The carriage of a desktop engraver is a box that slides sideways on two rods. This is its right wall, which also takes the drive. Positions are from the drive screw's axis, rearward and up.

- Two ball bushes, 19 mm across and 29 mm long, sit at heights ±28.5. Each carries about 30 N. They must end up in line with a pair in the opposite wall.
- A brass nut on the axis has a 10.2 mm barrel and a flange outside with four M3 holes on a 16 mm circle. Thrust is 150 N.
- Two horizontal plates, 10 mm thick, butt against the inner face at heights −44 and 80. Each has M3 threads at −25 and −4, and a 3 mm dowel at −12 that stands out 5 mm.
- A back plate lies against the rear edge, at 15. Its M3 screws are at heights −44 and 59.
- A fixed stop hits the outer face at 10 rearward, −14 up, with 150 N.
- At most 12 mm thick, or travel is lost. Nothing below −53.
- 400 a year.

Two pairs of bushes can't be bored in line across separate walls at a low price. I make the bores 19.08 mm, 0.08 mm over the bush, and fill the gap with epoxy that sets while the bushes ride on their rods.

The wall is routed from 10 mm phenolic sheet, 48 x 134 mm. It reaches from −33 to 15 and from −49 to 85, so it covers the full thickness of both horizontal plates. The sheet's thickness also gives room for M3 threads in the rear edge, 12 mm deep, for the back plate.

Dowels place the wall and screws hold it. The dowel holes are 3.02 mm and 6 mm deep, blind from the inner face; the screw holes are 3.4 mm.

The nut's barrel passes through a 10.3 mm bore, and its flange is screwed into four M3 threads through the full 10 mm. The spot that meets the stop is left solid. The upper corners are rounded, and a 2 mm hole lies near the top rear one.

The model, in CadQuery:

```python
"""Right cheek, lying on its inner face: from the drive screw's axis x runs rearward and y up the wall; z runs outward from the inner face, so DOWN is inward."""

import cadquery as cq

PITCH = {3: 0.5, 4: 0.7, 5: 0.8, 10: 1.5}
CLEAR = {3: 3.4, 4: 4.5, 5: 5.5}
TAP_RUN = 4  # pitches drilled beyond a blind thread
BOND = 0.08  # play of a ball bush in phenolic, which epoxy fills
DOWEL = (3, 10)
DOWEL_SLIP = 3.02
DOWEL_PILOT = 2.8
LEAD_IN = 0.5
BUSH = (10, 19, 29, 22, 1.3)  # LM10UU: bore, outside, length, span over the grooves, groove
PLATE_T = 10
X_ROD_PITCH = 57
CHEEK_FRONT, CHEEK_REAR, CHEEK_LOW, CHEEK_TOP = -33, 15, -49, 85
CHEEK_R = (3, 10)
CHEEK_SCREWS, CHEEK_DOWEL = (-25, -4), -12
CHEEK_PIN, PIN_HOLE = (11, 72), 2
BACK_SCREWS = (-44, 59)
BACK_THREAD = 12
NUT_CIRCLE = 16
NUT_SEAT = 10.3
SIDES = (-1, 1)


def nut_holes(count, x=0, y=0):
    """The screws of a T8 flange nut: two on the y axis, then the front and the rear one."""
    r = NUT_CIRCLE / 2
    return [(x, y - r), (x, y + r), (x - r, y), (x + r, y)][:count]


def drilled(d, depth):
    return depth + TAP_RUN * PITCH[d]


DECK_Z = (CHEEK_LOW + PLATE_T / 2, CHEEK_TOP - PLATE_T / 2)
CHEEK_HOLES = [(x, z) for z in DECK_Z for x in CHEEK_SCREWS]
CHEEK_DOWELS, CHEEK_DOWEL_DEEP = [(CHEEK_DOWEL, z) for z in DECK_Z], DOWEL[1] / 2 + 1
CHEEK_BUSHES = [(0, s * X_ROD_PITCH / 2) for s in SIDES]

inner = cq.Workplane("XY")
outer = cq.Workplane("XY", origin=(0, 0, PLATE_T))
back = cq.Workplane("YZ", origin=(CHEEK_REAR, 0, PLATE_T / 2))

plate = (
    cq.Workplane("XY", origin=(CHEEK_FRONT, CHEEK_LOW, 0))
    .box(CHEEK_REAR - CHEEK_FRONT, CHEEK_TOP - CHEEK_LOW, PLATE_T, centered=False)
    .edges("|Z and <X and >Y").fillet(CHEEK_R[0])
    .edges("|Z and >X and >Y").fillet(CHEEK_R[1])
)

# screws, pin, ball bushes and flange nut, from the outer face
plate = (
    plate.copyWorkplane(outer)
    .pushPoints(CHEEK_HOLES).hole(CLEAR[3])
    .pushPoints([CHEEK_PIN]).hole(PIN_HOLE)
    .pushPoints(CHEEK_BUSHES).cskHole(BUSH[1] + BOND, BUSH[1] + BOND + 2 * LEAD_IN, 90)
    .pushPoints([(0, 0)]).cskHole(NUT_SEAT, NUT_SEAT + 2 * LEAD_IN, 90)
    .pushPoints(nut_holes(4)).hole(3)
)

# blind threads in the rear edge
plate = (
    plate.copyWorkplane(back)
    .pushPoints([(y, 0) for y in BACK_SCREWS])
    .cboreHole(3 - PITCH[3], 3, BACK_THREAD, depth=drilled(3, BACK_THREAD))
)

# blind dowel holes in the inner face
plate = (
    plate.copyWorkplane(inner)
    .pushPoints(CHEEK_DOWELS).circle(DOWEL_SLIP / 2).cutBlind(CHEEK_DOWEL_DEEP)
    .copyWorkplane(inner)
    .pushPoints(CHEEK_DOWELS).circle(DOWEL_PILOT / 2).cutBlind(CHEEK_DOWEL_DEEP + 0.5)
)

result = plate
```
